- Closes one end of a small field robot's welded frame and carries a removable yoke, which holds the wheels.
- Datum: centre of the yoke's bolt pattern; y across, z up.
- Behind it stand two 20 mm square 6063 aluminium posts, centred at y = ±40 and running past it above and below. Side plates 3 mm thick cover their outer faces, out to y = ±53.
- In front lies the yoke's flat back, 138 mm wide, with M5 bolts at y = ±61, z = ±21 and nuts behind.
- An M8 coach bolt with a 20 mm head must go in along the axis y = z = 0 after welding. A sensor's 12 mm boss also passes, centred at z = -5.
- Shocked wheel load: 216 N upward, 215 mm in front, so 46 N m that pulls at the lower bolts.
- Rain and mud; 100 a year.

The posts are aluminium and the plate has to join them for good, so I weld in 6061, laser-cut and deburred. It is a flat piece with plain holes, and 100 a year need no tool.

The bolts lie outside the posts, so their nuts can be reached and clear the side plates. That makes the plate 138 × 66 mm. The top edge is the fulcrum, 54 mm above the lower bolts: 46 N m / 54 mm = 850 N, or 430 N a bolt. Each pulls 11 mm outside the post. Over about 25 mm of plate 5 mm thick that is 45 MPa, well under what 6061 keeps beside a weld.

One 24 mm hole in the middle serves two neighbours. It passes the 20 mm bolt head, and the sensor's boss reaches only 11 mm below centre. The bolt holes are 5.5 mm, which lets the yoke be set before tightening.

The model, in CadQuery:

```python
"""End plate, drawn flat about the brief's datum: x here is the brief's y, y is its z, and the posts meet the face at z = 0."""

import cadquery as cq

CLEAR = {3: 3.4, 4: 4.5, 5: 5.5, 6: 6.6, 8: 9}  # clearance holes
END_T, END_HALF, END_H, END_HOLE = 5, 69, 66, 24
YOKE_BOLT_PITCH = (122, 42)


def corners(pitch, x=0, y=0):
    return [(x + i * pitch[0] / 2, y + j * pitch[1] / 2) for i in (-1, 1) for j in (-1, 1)]


plate = (
    cq.Workplane("XY")
    .rect(2 * END_HALF, END_H)
    .extrude(END_T)
    .edges("|Z")
    .fillet(6)
)
plate = (
    plate.cut(cq.Workplane("XY").circle(END_HOLE / 2).extrude(END_T))  # the coach bolt goes in here
    .cut(cq.Workplane("XY").pushPoints(corners(YOKE_BOLT_PITCH)).circle(CLEAR[5] / 2).extrude(END_T))
)

result = plate
```
